This lower shell carries everything in a small indoor tracked vehicle; 10 are needed a year. Positions are from mid-length, the centreline and the ground. The lid meets it at 26 mm height on a 145 x 61 mm outline, with a 10 mm wide tail hook at 23 mm height and two M3 screws 26.5 ahead, 13.25 each side, landing at 35. Sprocket axes lie 64.1 behind, 20.5 high; their bushes (10 mm diameter, 3.8 seated) have flanges seating 41.7 out, and gearmotors 12 x 10 mm, 24 long, face outward at 34.2. Idler blocks, 11 high, slide 3 mm each way on the sides, held by M3 screws 41.5 and 54.5 ahead, also 20.5 high. Inside go a 43 x 31 x 17 mm battery 48 ahead, and a board on 58 x 38 mm centres, 13 behind, underside at 20.4, with a switch below, 1 ahead and 15 to the right, and a USB-C socket at the left wall, 4 ahead. A clamp over the battery takes two 2.2 mm tapping screws 48 ahead, 24.9 each side, landing at 30.2; a clamp over both motors takes two more 52.5 behind, 3.25 each side, landing at 25.7. Each wheel, 47.2 out, takes 33 N; motors stall at 0.12 N m.

The tub has to place two drives, two idlers and a board accurately, so I make it one PLA print, floor down, with 2.4 mm walls. The sprocket bushes sit well outside the walls, which calls for a pod on each side. At its root the pod is an open U, 16.4 mm wide. The wheel's 33 N acts 16.7 mm out and gives 550 N mm, or about 4 MPa, along the layers.

The pocket leaves the gearbox 0.2 mm on each side, and sloping haunches shorten the bridge under its roof from 12.4 to 8.4 mm. Bush seats are reamed after printing. An upright slot behind each one lets a retaining clip go on from above.

Ledges 1.5 mm wide keep the idler blocks level while they slide. The cheeks beside the battery are 6.1 mm thick, so with the wall they hold 7 mm deep holes for the block screws' inserts. The switch lever lies in a tapered recess, clear of the ground.

CAD program (CadQuery, mm):

```python
"""Tub."""

import math
import cadquery as cq

HULL_L, HULL_W = 145, 61
TOP_Z, SEAM_Z, NOSE_LOW = 41.5, 26, 15
SEAM_BREAK = 0.3  # edges of both shells at the seam
FLOOR_Z, FLOOR_L, FLOOR_CHAMFER = 8, 131, 1.5  # underside
WALL = 2.4
LIP_T, LIP_H, LIP_FROM, LIP_RAMP = 1, 2, -52, 1.5  # lip on the tub's sides and nose
PLAY, LEAD_IN = 0.3, 0.3  # between printed faces that push together
HOOK_W = 10
HOOK_Z = 23
HOOK_BARB = 1.5
LID_SCREW_X, LID_SCREW_GAP = 26.5, 26.5
POST_D, POST_Z = 9, 35
INSERT_D = 4
INSERT_HOLE_L = 7
PITCH, RUN = 10.8, 12
LINK_T = 3
TRACK_GAUGE = 94.4
TEETH = 11
WHEEL_W = 4.8
FRONT_X = 65.5
MOTOR_W = 12
MOTOR_H = 10
POD_WALL, POD_HAUNCH, CRADLE_L, MOTOR_PLAY = 2, 2, 8, 0.2
POD_SHOULDER, MOTOR_BOSS_HOLE, CLIP_SLOT_L, CLIP_SLOT_W, BUSH_PROUD = 1, 5.5, 2.7, 12.4, 0.2
HUB_BUSH = dict(bore=6, d=10, length=6, flange_d=14, flange_t=2, edge=0.3)
HUB_COLLAR_L = 1
END_FLOAT = 0.1
MOTOR_CLAMP_TO = -48.5
SADDLE_L, SADDLE_W, SADDLE_SCREW_GAP, LEAD_Y = 8, 22, 6.5, 7
BLOCK_H = 11
BLOCK_TAIL, BLOCK_SCREWS_AT, TENSION = 31, (11, 24), 3  # behind the axle, and the travel each way
LEDGE = 1.5
BUSH_LEAD_IN = 0.4
BATTERY_L, BATTERY_W, BATTERY_H, BATTERY_X = 43, 31, 17, 48
FENCE_T, FENCE_H, FENCE_L, CHEEK_L, BATTERY_PLAY = 1.6, 8, 36, 23, 0.5
PAD_T = 4
PAD_SQUEEZE = 1.2
BOARD_T = 1.6
BOARD_X = -13
BOARD_HOLES = (58, 38)
BOSS_D = 6
PILOT_D = 1.8
PILOT_L = 8
SWITCH_H = 8
LEVER_L = 4
LEVER_W = 3
SWITCH_TRAVEL = 4
SWITCH_AT = (14, -15)  # on the board
WELL_L, WELL_W, WELL_H, WELL_ROOF = 14, 8, 2.9, 1.2  # finger recess under the floor
WELL_TAPER = 40
MOTOR_LEAD = 1.2
PORT_AT = 17
TAB_L = 20
PORT_WALL = 1
LAMP_GAP, LAMP_HOLE, LAMP_H = 15.4, 1.6, 0.8
USB_W = 8.94
STEP = 360 / TEETH
PITCH_R = PITCH / 2 / math.sin(math.radians(STEP / 2))
LEAN = STEP / 4  # the topmost pin on a wheel stands so far off the upright
REAR_X = FRONT_X - RUN * PITCH
AXLE_Z = PITCH_R * math.cos(math.radians(STEP / 2 - LEAN)) + LINK_T / 2
INNER_Y, FLOOR_TOP = HULL_W / 2 - WALL, FLOOR_Z + WALL
WHEEL_Y = TRACK_GAUGE / 2 - WHEEL_W / 2  # inner face
POD_Y = WHEEL_Y - HUB_COLLAR_L - END_FLOAT - HUB_BUSH["flange_t"]
SEAT_L = HUB_BUSH["length"] - HUB_BUSH["flange_t"] - BUSH_PROUD
MOTOR_Y = POD_Y - SEAT_L - CLIP_SLOT_L - POD_SHOULDER  # the gearbox's face
SADDLE_X, SADDLE_TOP = MOTOR_CLAMP_TO - SADDLE_L / 2, AXLE_Z + MOTOR_H / 2 + MOTOR_PLAY
BAY_Y = BATTERY_L / 2 + BATTERY_PLAY
CLAMP_BOSS_D = INNER_Y - PLAY - BAY_Y
CLAMP_SCREW_GAP = 2 * BAY_Y + CLAMP_BOSS_D
CLAMP_Z = FLOOR_TOP + BATTERY_H + PAD_T - PAD_SQUEEZE
BOARD_Z = FLOOR_Z + WELL_H + WELL_ROOF + PLAY + SWITCH_H
BOARD_TOP = BOARD_Z + BOARD_T
SWITCH_X, SWITCH_Y = BOARD_X + SWITCH_AT[0], SWITCH_AT[1]
PORT_X = BOARD_X + PORT_AT
SIDES = (-1, 1)  # right, left
LID_SCREWS = [(LID_SCREW_X, side * LID_SCREW_GAP / 2) for side in SIDES]
CLAMP_SCREWS = [(BATTERY_X, side * CLAMP_SCREW_GAP / 2) for side in SIDES]
SADDLE_SCREWS = [(SADDLE_X, side * SADDLE_SCREW_GAP / 2) for side in SIDES]
BLOCK_SCREWS = [(FRONT_X - behind, side) for side in SIDES for behind in BLOCK_SCREWS_AT]
BOARD_SCREWS = [(BOARD_X + end * BOARD_HOLES[0] / 2, side * BOARD_HOLES[1] / 2) for end in SIDES for side in SIDES]
UP = (True, True, False)


def level(z):
    """A level workplane at height z."""
    return cq.Workplane("XY", origin=(0, 0, z))


def outward(x, y, side):
    """A workplane on the axle at x, y from the middle, whose z points out of that side and whose x points forward."""
    return cq.Workplane(cq.Plane((x, side * y, AXLE_Z), (1, 0, 0), (0, side, 0)))


def shell_body():
    """The hull below the seam, open at the top, with its edge broken there."""
    half = [(FLOOR_L / 2, FLOOR_Z), (HULL_L / 2, NOSE_LOW), (HULL_L / 2, SEAM_Z)]
    return (
        cq.Workplane("XZ")
        .polyline(half + [(-x, z) for x, z in reversed(half)])
        .close()
        .extrude(HULL_W / 2, both=True)
        .faces("<Z")
        .edges("|X")
        .chamfer(FLOOR_CHAMFER)
        .faces(">Z")
        .shell(-WALL, kind="intersection")
        .faces(">Z")
        .edges("<X or >X or <Y or >Y")
        .chamfer(SEAM_BREAK)
    )


def barb_groove():
    """The groove in the tub for the barb on the lid's hook. Both flanks print at 45 degrees."""
    root = -HULL_L / 2 + WALL + PLAY
    tip, land = root - HOOK_BARB - PLAY, 0.2 + PLAY / 2
    rise = land + root - tip
    return (
        cq.Workplane("XZ")
        .polyline([(root, HOOK_Z - rise), (root, HOOK_Z + rise), (tip, HOOK_Z + land), (tip, HOOK_Z - land)])
        .close()
        .extrude(HOOK_W / 2 + 0.5, both=True)
    )


def lip_body():
    """The tub's lip. Its rear ends are ramps, down which the lid slides back onto its hook."""
    ring = (
        level(SEAM_Z)
        .rect(HULL_L - 2 * (WALL - LIP_T), 2 * (INNER_Y + LIP_T))
        .rect(HULL_L - 2 * WALL, 2 * INNER_Y)
        .extrude(LIP_H)
        .faces(">Z")
        .edges()
        .chamfer(LEAD_IN)
    )
    kept = (
        cq.Workplane("XZ")
        .polyline([(LIP_FROM, SEAM_Z), (HULL_L / 2, SEAM_Z), (HULL_L / 2, SEAM_Z + LIP_H), (LIP_FROM + LIP_RAMP, SEAM_Z + LIP_H)])
        .close()
        .extrude(HULL_W / 2, both=True)
    )
    return ring.intersect(kept)


def pod_section(y=0, wall=0):
    """The room for an N20 gearbox, or with wall the pod round it. The haunches shorten the bridge under its roof."""
    half_w, half_h = MOTOR_W / 2 + MOTOR_PLAY, MOTOR_H / 2 + MOTOR_PLAY
    half = [(half_w, -half_h), (half_w, half_h), (half_w - POD_HAUNCH, half_h + POD_HAUNCH)]
    section = (
        cq.Workplane("XZ", origin=(REAR_X, y, AXLE_Z))
        .polyline(half + [(-x, z) for x, z in reversed(half)])
        .close()
    )
    return section.offset2D(wall, "intersection") if wall else section


pocket_w = MOTOR_W + 2 * MOTOR_PLAY
tub = shell_body().union(lip_body()).cut(barb_groove())

# Ledges that the axle blocks slide on
y, z = HULL_W / 2, AXLE_Z - BLOCK_H / 2
for side in SIDES:
    tub = tub.union(
        cq.Workplane("YZ", origin=(FRONT_X - BLOCK_TAIL - TENSION, 0, 0))
        .polyline([(side * y, z - 2 * LEDGE), (side * (y + LEDGE), z - LEDGE), (side * (y + LEDGE), z), (side * y, z)])
        .close()
        .extrude(BLOCK_TAIL)
    )

# Motor pods, each with a cradle inside and a roof outside the lid's wall
back, front = -HULL_L / 2 + WALL, REAR_X + pocket_w / 2 + POD_WALL
for side in SIDES:
    tub = tub.union(pod_section(side * POD_Y, POD_WALL).extrude(side * (POD_Y - HULL_W / 2 + SEAM_BREAK)))
    tub = tub.union(
        cq.Workplane("XZ", origin=(0, side * (INNER_Y - CRADLE_L / 2), 0))
        .polyline([(-FLOOR_L / 2, FLOOR_TOP - 1), (front, FLOOR_TOP - 1), (front, AXLE_Z), (back, AXLE_Z), (back, NOSE_LOW)])
        .close()
        .extrude(CRADLE_L / 2, both=True)
    )
tub = tub.cut(
    level(SEAM_Z).center(REAR_X, 0).box(pocket_w + 2 * POD_WALL, HULL_W + 2 * SEAM_BREAK, TOP_Z, centered=UP)
)
tub = tub.cut(pod_section().extrude(MOTOR_Y, both=True))
for side in SIDES:
    # the bush's seat, and the way for the motor's shaft
    tub = (
        tub.copyWorkplane(outward(REAR_X, POD_Y, side))
        .pushPoints([(0, 0)])
        .cskHole(HUB_BUSH["d"], HUB_BUSH["d"] + 2 * BUSH_LEAD_IN, 90, SEAT_L)
        .pushPoints([(0, 0)])
        .hole(MOTOR_BOSS_HOLE, POD_Y - MOTOR_Y)
    )
    # upright slot for the hub's clip, with room for it to spread as it goes on
    tub = tub.cut(
        cq.Workplane("XY", origin=(REAR_X, side * (POD_Y - SEAT_L - CLIP_SLOT_L / 2), AXLE_Z))
        .box(CLIP_SLOT_W, CLIP_SLOT_L, TOP_Z)
    )

# Battery bay: two fences, and two cheeks that also take the axle blocks' inserts
bay = cq.Workplane("XY", origin=(BATTERY_X, 0, FLOOR_TOP))
fences = bay.rarray(BATTERY_W + 2 * BATTERY_PLAY + FENCE_T, 1, 2, 1).box(FENCE_T, FENCE_L, FENCE_H, centered=UP)
tub = tub.union(fences)
for side in SIDES:
    tub = tub.union(
        cq.Workplane("XY", origin=(BATTERY_X, side * (BAY_Y + INNER_Y) / 2, FLOOR_TOP))
        .box(CHEEK_L, INNER_Y - BAY_Y, SEAM_Z - FLOOR_TOP, centered=UP)
    )

# Saddle for the motor clamp, with a groove for each pair of leads
tub = tub.union(
    cq.Workplane("XY", origin=(SADDLE_X, 0, FLOOR_TOP)).box(SADDLE_L, SADDLE_W, SADDLE_TOP - FLOOR_TOP, centered=UP)
)
tub = tub.cut(
    level(SADDLE_TOP - MOTOR_LEAD)
    .pushPoints([(SADDLE_X, side * LEAD_Y) for side in SIDES])
    .box(SADDLE_L, 2 * MOTOR_LEAD + PLAY, MOTOR_LEAD, centered=UP)
)

# Posts and bosses
tub = tub.union(level(FLOOR_TOP).pushPoints(LID_SCREWS).circle(POST_D / 2).extrude(POST_Z - FLOOR_TOP))
tub = (
    tub.copyWorkplane(level(POST_Z))
    .pushPoints(LID_SCREWS)
    .cskHole(INSERT_D, INSERT_D + 2 * LEAD_IN, 90, INSERT_HOLE_L)
)
for x, side in BLOCK_SCREWS:
    tub = (
        tub.copyWorkplane(outward(x, HULL_W / 2, side))
        .pushPoints([(0, 0)])
        .cskHole(INSERT_D, INSERT_D + 2 * LEAD_IN, 90, INSERT_HOLE_L)
    )
tub = tub.union(level(FLOOR_TOP).pushPoints(BOARD_SCREWS).circle(BOSS_D / 2).extrude(BOARD_Z - FLOOR_TOP))
tub = tub.union(level(SEAM_Z).pushPoints(CLAMP_SCREWS).circle(CLAMP_BOSS_D / 2).extrude(CLAMP_Z - SEAM_Z))
for screws, top in ((BOARD_SCREWS, BOARD_Z), (CLAMP_SCREWS, CLAMP_Z), (SADDLE_SCREWS, SADDLE_TOP)):
    tub = (
        tub.copyWorkplane(level(top))
        .pushPoints(screws)
        .cskHole(PILOT_D, PILOT_D + 2 * LEAD_IN, 90, PILOT_L)
    )

# Charging port: a pocket for the board's tab, a notch for the socket, which the lid closes, and a window for each lamp
tub = tub.cut(
    cq.Workplane("XY", origin=(PORT_X, HULL_W / 2 - PORT_WALL - WALL / 2, BOARD_Z))
    .box(TAB_L + 2 * PLAY, WALL, TOP_Z, centered=UP)
)
tub = tub.cut(
    cq.Workplane("XY", origin=(PORT_X, HULL_W / 2, BOARD_TOP - PLAY))
    .box(USB_W + 2 * PLAY, 2 * WALL, TOP_Z, centered=UP)
)
tub = tub.cut(
    cq.Workplane("XZ", origin=(0, HULL_W / 2, 0))
    .pushPoints([(PORT_X + end * LAMP_GAP / 2, BOARD_TOP + LAMP_H) for end in SIDES])
    .circle(LAMP_HOLE / 2)
    .extrude(PORT_WALL)
)

# The switch lever lies in a recess under the floor
switch = cq.Workplane("XY", origin=(SWITCH_X, SWITCH_Y, FLOOR_TOP))
tub = tub.union(switch.box(WELL_L + 2 * WALL, WELL_W + 2 * WALL, WELL_H + WELL_ROOF - WALL, centered=UP))
tub = tub.cut(
    cq.Workplane("XY", origin=(SWITCH_X, SWITCH_Y, FLOOR_TOP))
    .box(LEVER_L + SWITCH_TRAVEL + 1, LEVER_W + 1, 2 * WELL_H)
)
flare = 2 * WELL_H * math.tan(math.radians(WELL_TAPER))
tub = tub.cut(
    cq.Workplane("XY", origin=(SWITCH_X, SWITCH_Y, FLOOR_Z))
    .rect(WELL_L + flare, WELL_W + flare)
    .workplane(offset=WELL_H)
    .rect(WELL_L, WELL_W)
    .loft()
)

result = tub
```
